Design the turning part of a small hand stopcock that shuts off air to one finger of a therapy glove; 300,000 a year.

The barrel is 11 mm long between its faces. Halfway along, two opposed ports cross it. A greased rubber liner with a 4.1 mm bore seals round your part there. At the front it runs out through a 4.4 mm hole into a cup 6.8 mm wide, whose rim stands 0.6 mm out from the front face. At the back a 3 mm high rim surrounds a 6.7 mm pocket. A cut-out in the rim gives two stops a quarter turn apart, for a 3 mm wide arm; they reach 4.4 mm from the axis. The next valve leaves 14 mm of reach.

A weak hand turns it. A careless one may press 30 N on its end against a stop. Air is at most 170 kPa, and the part must never pull out.

The sealing face decides how this is moulded. The mould pulls along the axis, so no parting line crosses the liner, and the 4.2 mm shank widens toward the lever by 0.6 degrees a side. Two side pins form the 2.2 mm passage. It lies along the lever, so the lever shows at a glance whether the valve is open.

Acetal slides well on greased rubber. The lever reaches 11.5 mm from the axis and is 3 mm wide and 3.2 mm thick. Pressed with 30 N against a stop it bends over 7.1 mm, which gives 30 x 7.1 / (3.2 x 3² / 6), about 45 MPa, within acetal's strength. A 6.2 mm head joins lever and shank, and a 2.4 mm blind hole from the back keeps the wall there even.

After fitting, the nose is hot-formed into a plain 6 mm button whose foot lies in the cup. It can't return through the 4.4 mm hole, and no clip is needed.

The model, in FreeCAD:

```python
"""Valve plug."""

import math
import FreeCAD as App
import Part
from FreeCAD import Vector

AIR_D = 2.4
BARREL_L = 11
LEVER_L = 11.5
LEVER_W = 3
LEVER_T = 3.2
VALVE_DRAFT = 0.6
PLAY = 0.3
PLUG_D = 4.2
PLUG_HEAD = 6.2
PASSAGE_D = 2.2
BUTTON_D = 6
BUTTON_T = 2
BUTTON_R = 0.7
BUTTON_Y = -BARREL_L / 2 - PLAY / 2


def tan(a):
    return math.tan(math.radians(a))


LEVER_Y = BARREL_L / 2 + PLAY / 2


def drafted(d, y):
    """The radius at y of a round that is d across at the ports and widens toward the lever."""
    return d / 2 + y * tan(VALVE_DRAFT)


top, r, head = LEVER_Y + LEVER_T, drafted(PLUG_D, BUTTON_Y), PLUG_HEAD / 2
along_y = Vector(0, 1, 0)

button = Part.makeCylinder(BUTTON_D / 2, BUTTON_T, Vector(0, BUTTON_Y - BUTTON_T, 0), along_y)
button = button.makeFillet(BUTTON_R, [min(button.Edges, key=lambda e: e.CenterOfMass.y)])

plug = Part.makeCone(r, drafted(PLUG_D, LEVER_Y), LEVER_Y - BUTTON_Y, Vector(0, BUTTON_Y, 0), along_y)
plug_head = Part.makeCylinder(head, LEVER_T, Vector(0, LEVER_Y, 0), along_y)

lever = Part.makeBox(LEVER_L - PLUG_D / 2, LEVER_T, LEVER_W, Vector(-LEVER_L, LEVER_Y, -LEVER_W / 2))
corners = [e for e in lever.Edges
           if e.CenterOfMass.x < -LEVER_L + 0.01 and abs(e.CenterOfMass.z) > LEVER_W / 2 - 0.01]
lever = lever.makeFillet(1, corners)

air = Part.makeCylinder(AIR_D / 2, top - AIR_D, Vector(0, AIR_D, 0), along_y)
passage = Part.makeCylinder(PASSAGE_D / 2, 2 * PLUG_D, Vector(-PLUG_D, 0, 0), Vector(1, 0, 0))

part = plug.multiFuse([plug_head, button, lever]).removeSplitter()
result = part.cut(air).cut(passage).removeSplitter()
Part.show(result)
```
